Three leads pass through the hollow hinge of a drone's folding arm. At the hinge's inner end something must grip them, so that folding never pulls on their plugs.

- Bore: 20 mm, with a 1 mm chamfer at its mouth; at least 10 mm of it is free.
- Leads, measured from the bore's axis: two of 3.4 mm diameter, 2.5 mm to either side, and one of 2 mm, 4 mm above.
- The power leads already carry a plug of 15.6 x 8.2 mm when this part goes on.
- It goes in by hand from the open end, and must come out again when an arm is changed.
- No sharp edge may touch the silicone insulation.
- Vibration at 45 to 157 Hz, -20 to 55 °C, damp air.
- Quantity: 400 a year.

The plug is far larger than the leads' holes, so a closed ring could not be threaded on. I slit the disc from each hole to its edge, and it goes on sideways over the finished leads.

The disc is 20.8 mm across for the 20 mm bore. Pushing it in shortens its circumference by 0.8π = 2.5 mm. The three slits, each 0.5 mm wide, take up 1.5 mm of that and close. The rest squeezes the rubber on to the leads and the bore, so it needs neither glue nor clip.

EPDM stays flexible in the cold and is soft against silicone. At 6 mm thick the disc grips a useful length and sits square in the bore.

All its features run straight through, so it is laser cut from sheet without a mould.

The part in FreeCAD (millimetres):

```python
"""Lead bush. Slit, so that it goes on over the leads; the slits close as it is pushed into the socket.

Drawn lying flat: z runs along the bore, and -x points up in the hinge."""

import math
import FreeCAD as App
import Part
from FreeCAD import Vector

SOCKET_BORE = 20
ARM_LEADS = [(2.5, 0, 3.4), (-2.5, 0, 3.4), (0, 4, 2)]  # plus, minus and signal: y, height above the bore's axis and diameter
BUSH_T, BUSH_GRIP, BUSH_SLIT = 6, 0.8, 0.5  # rubber bush that grips them in the socket

bush = Part.makeCylinder((SOCKET_BORE + BUSH_GRIP) / 2, BUSH_T)
bush.rotate(Vector(0, 0, 0), Vector(0, 0, 1), 180)  # puts the seam in the signal lead's slit
for y, z, d in ARM_LEADS:
    hole = Part.makeCylinder(d / 2, BUSH_T)
    slit = Part.makeBox(SOCKET_BORE, BUSH_SLIT, BUSH_T, Vector(0, -BUSH_SLIT / 2, 0))
    cutter = hole.fuse(slit)
    cutter.Placement = App.Placement(Vector(-z, y, 0), App.Rotation(Vector(0, 0, 1), math.degrees(math.atan2(y, -z))))
    bush = bush.cut(cutter)

result = bush.removeSplitter()
Part.show(result)
```
